This rib is the hard face on an aircraft's foam body where the left wing plugs in. In mm: x outboard, y aft of the leading edge, z up.

- Lies on foam at x 95; meets the wing at x 105. Outline: the wing's aerofoil, chord 298, 34.9 thick, underside z 103.
- Wing spars, Ø18 (y 45, z 116) and Ø16 (y 180, z 114), both ground 0.15 mm under size, slide through into sleeves 2 mm larger outside, which end at x 97.5. The main spar presses with up to 300 N.
- Wing pegs Ø4 at (24, 116.5) and (234, 112).
- Spars and pegs are locked from above.
- Connector at (132, 116): cut-out 59.1 × 11.4, screws 63.5 apart, flange at x 100.5.
- A hook's M3 shoulder screw enters from below at x 99.5, y 78.
- Any left wing must fit; 400 a year.

Interchangeable wings need accurate, hard holes, and foam offers neither. I mould the rib in glass-filled nylon as a shallow tray: a 1.5 mm web on the foam, a rim of about 1.5 mm on the aerofoil, and bosses only where something enters.

The spar holes are cored 0.8 mm small and then reamed in a jig, so moulding shrinkage does not decide the fit. A countersink guides each tube in. The 18 mm bore bears over 6.3 mm, so 300 N gives 300 / (18 × 6.3) = 2.6 MPa.

From behind, 2.5 mm deep seats take the sleeves and line them up with the bores.

Upright posts inside the tray carry tapped M3 holes above both spars and both pegs, for screws reached from the top. A short post at the bottom takes the hook's screw.

CAD program (FreeCAD, mm):

```python
"""Left fuselage rib."""

import math
import FreeCAD as App
import Part
from FreeCAD import Vector

SIDES = (1, -1)
DRAFT = 1.2
SLOPE = math.tan(math.radians(DRAFT))
CLARK_Y = [(0, 3.5, 3.5), (1.25, 5.45, 1.75), (2.5, 6.5, 1.15), (5, 7.9, 0.5), (10, 9.6, 0.1), (15, 10.68, 0.03), (20, 11.36, 0.01),
           (30, 11.7, 0), (40, 11.4, 0), (50, 10.52, 0), (60, 9.15, 0), (70, 7.35, 0), (80, 5.22, 0), (90, 2.8, 0), (97, 0.9, 0), (100, 0, 0)]
TRAILING_EDGE = 3
WING_Z, CHORD, WING_T = 103, 298, 34
RIB_X, JOINT_X, ROOT_X = 95, 105, 112
SPARS = [(45, 116, 18, 745), (180, 114, 16, 434)]  # y, z, diameter, outer end
SPAR_LEAD = 1.2
SLEEVE_SPIGOT = 2.5
TUBE_WALL = 1
RIB_WALL, RIB_WEB = 1.5, 1.5
RIB_WINDOWS = [(59, 73, 108, 131), (83, 95, 108, 132), (193, 205, 107, 124), (211, 227, 107, 120)]  # y and z from and to
RIB_PEGS = [(24, 116.5, 12), (234, 112, 8)]  # y, z, length of the screw that locks it
RIB_PEG_D = 4
LOCK_X = 101
PLUG_Y, PLUG_Z = 132, 116
PLUG_HOLES = 63.5
PLUG_CUTOUT = (59.1, 11.4)
SOCKET_FACE = 100.5
BALANCE_Y = 78  # the centre of gravity with pack and camera, at 24% of the mean chord
BUCKLE_X = 99.5


def lean(degrees):
    return math.tan(math.radians(degrees))


def outline(points, r=0):
    """A closed wire through the points of one plane, its corners rounded."""
    corners = []
    for before, at, after in zip(points[-1:] + points, points, points[1:] + points[:1]):
        a, b = (before - at).normalize(), (after - at).normalize()
        half = math.acos(a.dot(b)) / 2
        run = r / math.tan(half)
        corners.append((at + a * run, at + (a + b).normalize() * (r / math.sin(half) - r), at + b * run))
    edges = []
    for (start, middle, end), following in zip(corners, corners[1:] + corners[:1]):
        if r:
            edges.append(Part.Arc(start, middle, end).toShape())
        edges.append(Part.LineSegment(end, following[0]).toShape())
    return Part.Wire(edges)


def grown(points, by):
    """A polygon with its sides moved outward."""
    points = [Vector(*p) for p in points]
    turn = math.copysign(1, sum(a.cross(b).z for a, b in zip(points, points[1:] + points[:1])))
    out = []
    for before, at, after in zip(points[-1:] + points, points, points[1:] + points[:1]):
        m = (at - before).normalize().cross(Vector(0, 0, turn))
        n = (after - at).normalize().cross(Vector(0, 0, turn))
        out.append(at + (m + n) * (by / (1 + m.dot(n))))
    return out


def span(a0, a1, b0, b1):
    return [(a0, b0), (a1, b0), (a1, b1), (a0, b1)]


def drafted(points, floor, mouth, r=0):
    """A prism along x that has the y, z outline at its floor and opens toward its mouth."""
    ends = ((floor, 0), (mouth, abs(mouth - floor) * SLOPE))
    return Part.makeLoft([outline([Vector(x, p.x, p.y) for p in grown(points, by)], r) for x, by in ends], True, True)


def pin(floor, mouth, d, slope=SLOPE):
    """A round core or boss that has its diameter at the floor and opens toward the mouth."""
    floor = Vector(floor)
    way = Vector(mouth) - floor
    if slope:
        return Part.makeCone(d / 2, d / 2 + way.Length * slope, way.Length, floor, way)
    return Part.makeCylinder(d / 2, way.Length, floor, way)


def rod(a, b, d):
    return pin(a, b, d, 0)


def countersink(at, along, d):
    """A 90 degree cone that is d across at its mouth."""
    return Part.makeCone(d / 2, 0, d / 2, Vector(at), Vector(along))


def less(shape, tools):
    for tool in tools:
        shape = shape.cut(tool)
    return shape


def root_section(x, inset=0.0):
    """The wing's aerofoil at x, or the line that lies inset inside it."""
    def at(percent, ordinate):
        return CHORD * percent / 100, WING_Z + WING_T * ordinate / CLARK_Y[7][1]

    lower = [at(p, low) for p, _, low in CLARK_Y[7:0:-1]]
    upper = [(y, z + TRAILING_EDGE * p / 100) for p, high, _ in CLARK_Y for y, z in [at(p, high)]]
    marks = [-math.sqrt(row[0]) for row in CLARK_Y[7:0:-1]] + [math.sqrt(row[0]) for row in CLARK_Y]
    if inset > 1:
        upper, marks = upper[:-1], marks[:-1]
    points = [Vector(x, p.x, p.y) for p in grown([*lower, *upper, (upper[-1][0], WING_Z)], -inset)]
    curve = Part.BSplineCurve()
    curve.interpolate(Points=points[:-1], Parameters=marks)
    return Part.Wire([curve.toShape(), Part.LineSegment(points[-2], points[-1]).toShape(), Part.LineSegment(points[-1], points[0]).toShape()])


def rib_post(y, z0, z1, floor, mouth, wide=5.2):
    """An upright web in a root rib, for a screw."""
    return drafted(span(y - wide / 2, y + wide / 2, z0, z1), mouth, floor)


def root_rib(back, flange, posts):
    """A shallow tray on the wing's aerofoil: its web lies on the foam at back, and its rim on the joint."""
    web, past = back + RIB_WEB, JOINT_X + 1
    pocket = Part.makeLoft([root_section(web, RIB_WALL + 0.15), root_section(past, RIB_WALL)], True, True)
    bosses = [pin((past, y, z), (back, y, z), d + 5.2) for y, z, d, _ in SPARS] + [rib_post(y, WING_Z - 2, z, back, past, 11) for y, z, *_ in SPARS]
    for k in SIDES:
        y = PLUG_Y + k * PLUG_HOLES / 2
        boss = pin((flange, y, PLUG_Z), (back, y, PLUG_Z), 6)
        bosses.append(boss.rotated(Vector(flange, y, PLUG_Z), Vector(1, 0, 0), -90 * k))  # the cone's seam faces the cutout
    bosses += [rib_post(y, WING_Z - 2, 145, back, past, RIB_WALL) for y in (BALANCE_Y, 208, 258)]
    bosses += [rib_post(BALANCE_Y, WING_Z - 2, WING_Z + 11, back, past), *posts]
    holes = [pin((back - 1, y, z), (past, y, z), d - 0.8, lean(0.6)) for y, z, d, _ in SPARS]  # cored small, to be reamed
    holes += [pin((back - 5, PLUG_Y + k * PLUG_HOLES / 2, PLUG_Z), (past, PLUG_Y + k * PLUG_HOLES / 2, PLUG_Z), 1.7, lean(0.6)) for k in SIDES]
    wide, high = (size / 2 for size in PLUG_CUTOUT)
    holes += [drafted(span(PLUG_Y - wide, PLUG_Y + wide, PLUG_Z - high, PLUG_Z + high), back - 1, past, 2)]
    holes += [drafted(span(*window), back - 1, past, 2) for window in RIB_WINDOWS]
    return Part.makeLoft([root_section(back), root_section(JOINT_X, 0.15)], True, True).cut(less(pocket, bosses)), holes


def sleeve_seats():
    """In the back of a fuselage rib, which so lines the sleeves up with its holes."""
    return [pin((RIB_X + SLEEVE_SPIGOT, y, z), (RIB_X - 1, y, z), d + 2 * TUBE_WALL + 0.05, lean(0.6)) for y, z, d, _ in SPARS]


def fuselage_rib_blank():
    past = JOINT_X + 1
    posts = [rib_post(y, z, 145, RIB_X, past) for y, z, *_ in SPARS + RIB_PEGS]
    for y, z, _ in RIB_PEGS:
        boss = pin((past, y, z), (RIB_X, y, z), RIB_PEG_D + 4)
        posts.append(boss.rotated(Vector(past, y, z), Vector(1, 0, 0), 180))  # the cone's seam lies in the post
    tray, holes = root_rib(RIB_X, SOCKET_FACE, posts)
    return less(tray, holes + sleeve_seats() + [pin((RIB_X - 1, y, z), (past, y, z), RIB_PEG_D + 0.2, lean(0.6)) for y, z, _ in RIB_PEGS])


def rib_threads():
    """The M3 holes that are tapped in a rib after moulding: start, way and depth."""
    buckle = [((BUCKLE_X, BALANCE_Y, WING_Z), (0, 0, 1), 9)]
    locks = [((LOCK_X, y, z + 24), (0, 0, -1), 24) for y, z, *_ in SPARS + RIB_PEGS]
    return buckle + locks


part = fuselage_rib_blank()
part = less(part, [rod((RIB_X, y, z), (ROOT_X, y, z), d) for y, z, d, _ in SPARS])
part = less(part, [countersink((JOINT_X, y, z), (-1, 0, 0), d + 2 * SPAR_LEAD) for y, z, d, _ in SPARS])
part = less(part, [rod(at, Vector(at) + Vector(way) * depth, 3) for at, way, depth in rib_threads()])

result = part
Part.show(result)
```
